Two upright supports, 98 mm apart inside, carry the tipping gear of a parcel robot on its deck; one design should serve both places, 2,400 a year. From the crank shaft's axis (x level, y up) the deck lies at y −26.5, with M5 screws from below at x ±33 and 4 mm dowel holes at x ±16. On one support a gearbox bolts to the outer face, with a 26 mm pilot 2 mm high and M4 screws on 50 × 28 mm; on the other a 17 × 30 × 7 mm ball bearing carries the shaft's end. A pressed 7 mm pin at (0, 32) points inward and holds a guide link, and a 10 mm stop bar with M5 ends joins the pair at x 28.7 to one side, y 29.2; the shaft delivers up to 28 N·m, and the cranks then push on that bar 34.5 mm out.

At the stop the cranks push with 28 / 0.0345 = 812 N, half of it on each wall, and the gearbox's reaction pulls its wall's deck screws with 28 / 0.066 = 424 N at most. A 10 mm plate of 6061 takes both, and its edge has room for M5 threads and dowels.

The outline, 78 mm wide, is lasered with stock on the foot. Milling then finishes the foot and the bores, so the shaft's height above the deck comes from one setting.

One stepped bore serves both jobs. From the outer face it is 26 mm wide for 3 mm, which takes the gearbox's pilot. Behind that is a tight 30 mm seat, 7 mm deep, in which the bearing rests against the step.

The stop bar's hole is repeated on both sides of the centre line, so the same piece fits left and right. Two dowels in the foot fix the place of the gearbox's wall. The other wall's dowels sit in slots, because the stop bar sets its distance. The screws only clamp.

The model, in OpenSCAD:

```openscad
// Tilt wall. Its origin is on the crank shaft, on the outer face; z points inward and y up. It serves on either side: one wall takes the reducer, the other the bearing.

$fn = 96;
eps = 0.01;

WALL = 2.5;
FLOOR_Z = 15;
PLATE_T = 3;
PLATE_GAP = 50;
BASE_Z = FLOOR_Z + WALL;
BASE_TOP = BASE_Z + PLATE_T;
DECK_Z = BASE_TOP + PLATE_GAP;
DECK_TOP = DECK_Z + PLATE_T;
CLEAR_5 = 5.5;  // clearance hole
TAP_DRILL_5 = 4.2;
WALL_THREAD = [10.5, 12];
DOWEL_SEAT = 3.98;
DOWEL_L = 10;
DOWEL_OUT = 3;
LEAD_IN = 0.5;
REDUCER_SCREWS = [50, 28];
PILOT_D = 26;
BEARING_OD = 30;
BEARING_W = 7;
TIGHT_SEAT = BEARING_OD - 0.02;
// the crank shaft's place across the robot and its height over the floor; the guide links' pivot stands above it
CRANK_AXIS = [110, 100];
LINK_RISE = 32;
CRANK_L = 100;
CRANK_DOWN = 180;
CRANK_RANGE = 106;
CRANK_HUB_R = 17;
CRANK_EYE_R = 10;
PIN_SEAT = 7;
TILT_WALL_T = 10;
TILT_WALL_W = 78;
TILT_WALL_SCREW = 33;
TILT_WALL_DOWEL = 16;
STOP_D = 10;
STOP_ALONG = 34.5;
SIDES = [-1, 1];
FLANK_LEAN = asin((CRANK_HUB_R - CRANK_EYE_R) / CRANK_L);
STOP_TURN = CRANK_DOWN - CRANK_RANGE + FLANK_LEAN;
STOP_DROP = CRANK_HUB_R + STOP_D / 2;
STOP_AT = [
    STOP_ALONG * cos(STOP_TURN) + STOP_DROP * sin(STOP_TURN),
    STOP_ALONG * sin(STOP_TURN) - STOP_DROP * cos(STOP_TURN)
];  // from the crank shaft
DOWEL_DEEP = DOWEL_L - DOWEL_OUT + 1;
WALL_FOOT = DECK_TOP - CRANK_AXIS[1];


// The room of a blind tapped hole that goes down from z = 0.
module tapped_hole(d, core, thread, drilled) {
    translate([0, 0, -thread])
        cylinder(d = d, h = thread + eps);
    translate([0, 0, -drilled])
        cylinder(d = core, h = drilled);
}

// The room of a reamed hole with its lead-in, down from z = 0.
module reamed_hole(d, depth) {
    rotate_extrude()
        polygon([
            [0, eps], [d / 2 + 0.3, eps], [d / 2 + 0.3, 0],
            [d / 2, -0.3], [d / 2, -depth], [0, -depth]
        ]);
}

module tilt_wall_outline() {
    half = TILT_WALL_W / 2;
    peak = LINK_RISE + 10;
    slope = 5 / half;
    corner = 6;
    crown = 30;
    lean = cos(atan(slope));

    hull() {
        translate([-half, WALL_FOOT])
            square([TILT_WALL_W, -WALL_FOOT]);
        for (s = SIDES)
            translate([s * (half - corner), peak - slope * (half - corner) - corner / lean])
                circle(corner);
        translate([0, peak - crown / lean])
            circle(crown, $fn = 360);
    }
}

// The pilot's bore and the bearing's seat, with its lead-in.
module bearing_room() {
    lip = TILT_WALL_T - BEARING_W;
    seat = TIGHT_SEAT / 2;
    rotate_extrude()
        polygon([
            [0, -eps], [PILOT_D / 2, -eps], [PILOT_D / 2, lip], [seat, lip],
            [seat, TILT_WALL_T - LEAD_IN], [seat + LEAD_IN, TILT_WALL_T],
            [seat + LEAD_IN, TILT_WALL_T + eps], [0, TILT_WALL_T + eps]
        ]);
}

module tilt_wall() {
    difference() {
        linear_extrude(TILT_WALL_T)
            difference() {
                tilt_wall_outline();
                for (x = SIDES, y = SIDES)
                    translate([x * REDUCER_SCREWS[0] / 2, y * REDUCER_SCREWS[1] / 2])
                        circle(2);
                for (s = SIDES)
                    translate([s * STOP_AT[0], STOP_AT[1]])
                        circle(d = CLEAR_5);
            }
        bearing_room();
        translate([0, LINK_RISE, TILT_WALL_T])
            reamed_hole(PIN_SEAT, TILT_WALL_T + eps);
        for (s = SIDES) {
            translate([s * TILT_WALL_SCREW, WALL_FOOT, TILT_WALL_T / 2])
                rotate([90, 0, 0])
                    tapped_hole(5, TAP_DRILL_5, WALL_THREAD[0], WALL_THREAD[1]);
            translate([s * TILT_WALL_DOWEL, WALL_FOOT, TILT_WALL_T / 2])
                rotate([90, 0, 0])
                    reamed_hole(DOWEL_SEAT, DOWEL_DEEP);
        }
    }
}

tilt_wall();
```
